- Purpose: the fixed point on which a compass card turns.
- Datum: the underside of the brass case floor, which is 1.5 mm thick with a 2.5 mm hole.
- The point must stand 8.2 mm up. It carries a sapphire vee of 80 degrees with a 0.15 mm bottom radius.
- The vee sits in a cap with a 2.05 mm bore, open downward from 4.5 mm up.
- A lifting lever's ring, bore 2.2 mm, lies round the pivot from 2.55 to 4.05 mm up and tips by 3 degrees.
- Load: a 4.7 g card in use; lifted clear for transport.
- Friction must be as low as possible, for years, in air that may be damp.
- Needed: 300 a year.

Low friction means a very small contact, and that needs hard steel. Tool steel O1 is turned, hardened to 61 HRC, ground on the seat and lapped at the point. The tip radius is 0.05 mm, a third of the jewel's. I estimate about 3 GPa of contact pressure, so the life of the point is still to be tested. A film of oil protects it from rust.

The point's cone is 45 degrees in an 80 degree vee, so the flanks stay clear when the card tilts: there are 17.5 degrees between them on each side. The 1.2 mm stem leaves 0.4 mm all round in the cap and 0.5 mm in the lever's ring.

The seat is 2.53 mm, a 0.03 mm press in the softer floor. Above the floor it tapers to the stem within 0.6 mm, ending 0.45 mm below the ring.

CAD program (FreeCAD, mm):

```python
"""Pivot."""

from math import cos, radians, sin, tan

import FreeCAD as App
import Part
from FreeCAD import Vector

FLOOR = 1.5
PIVOT_TIP = 8.2
PIVOT_SEAT = 2.53
PIVOT_D = 1.2
PIVOT_CONE = 0.6
POINT = (PIVOT_D, 45, 0.05)


def cone_length(d, angle, radius):
    return d / 2 / tan(radians(angle / 2)) - radius / sin(radians(angle / 2)) + radius


def pivot_profile():
    return [
        Vector(PIVOT_SEAT / 2, 0, 0),
        Vector(PIVOT_SEAT / 2, 0, FLOOR),
        Vector(PIVOT_D / 2, 0, FLOOR + PIVOT_CONE),
        Vector(PIVOT_D / 2, 0, PIVOT_TIP - cone_length(*POINT)),
    ]


def on_tip(angle):
    """The point (r, z) of the rounded tip at an angle above the horizontal."""
    radius = POINT[2]
    return Vector(radius * cos(radians(angle)), 0, PIVOT_TIP - radius + radius * sin(radians(angle)))


tangent = POINT[1] / 2
top = Vector(0, 0, PIVOT_TIP)
outline = Part.makePolygon([top, Vector(0, 0, 0), *pivot_profile(), on_tip(tangent)])
tip = Part.Arc(on_tip(tangent), on_tip((tangent + 90) / 2), top).toShape()
profile = Part.Face(Part.Wire([*outline.Edges, tip]))
result = profile.revolve(Vector(0, 0, 0), Vector(0, 0, 1), 360)
Part.show(result)
```
